A silencer box sits inside the vacuum chamber of a gripper, and its flat lid needs a seal. Air in the box is close to atmospheric pressure; outside it the vacuum reaches 750 mbar, so any leak costs grip. To let a load go, air is blown into the chamber, which then stands slightly above the box for a moment.

The box opening is 80 x 90 mm with 6.5 corner radii. Round it runs a ledge 4 mm wide and 1.5 deep, bounded on the outside by a wall of 88 x 98 with 10.5 radii. The lid comes down metal to metal on the face beyond that wall, and its screws stay outside. The seal is laid in by hand before the lid goes on, and must not hang into the box. One per gripper, 200 a year.

While the gripper holds a load, the pressure difference pushes this seal outward, so it is a frame that lies close to the ledge's outer wall. It measures 87.2 x 97.2 outside, 0.4 short of the wall all round, which lets it drop in by hand. The wall then holds it against the vacuum. Blow-off pushes it inward, where there is no wall, but even 0.1 bar on the 1.5 height is only 0.015 N per mm of band. Rubber squeezed at about 1 MPa, 2.5 wide and gripped on two faces with friction 0.3, holds 1.5 N per mm.

It is cut from 2 mm NBR sheet. With the lid down on metal the height is 1.5, a squeeze of 25 % that no screw torque can change. The band is 2.5 wide: 5 mm² of rubber in a 6 mm² space, so it can spread without lifting the lid. Its inner edge stays 1.1 back from the box opening.

CAD program (CadQuery, mm):

```python
"""Exhaust gasket. A frame under the lid. The vacuum draws it outward, against the wall of its rebate."""

import cadquery as cq

GASKET_T = 2  # thickness of the sheet
GASKET_W, GASKET_GROOVE_W = 2.5, 4  # width of the band, and of the ledge that it lies on
GASKET_PLAY = 0.4  # between the frame's outer edge and the ledge's wall
POCKET_R = 6.5
BOX_W, BOX_L = 80, 90  # silencer box


def box_block(grow=0):
    """The plan of the silencer box, about its middle, as thick as the sheet."""
    return (
        cq.Workplane("XY")
        .rect(BOX_W + 2 * grow, BOX_L + 2 * grow)
        .extrude(GASKET_T)
        .edges("|Z")
        .fillet(POCKET_R + grow)
    )


outer = GASKET_GROOVE_W - GASKET_PLAY
result = box_block(outer).cut(box_block(outer - GASKET_W))
```
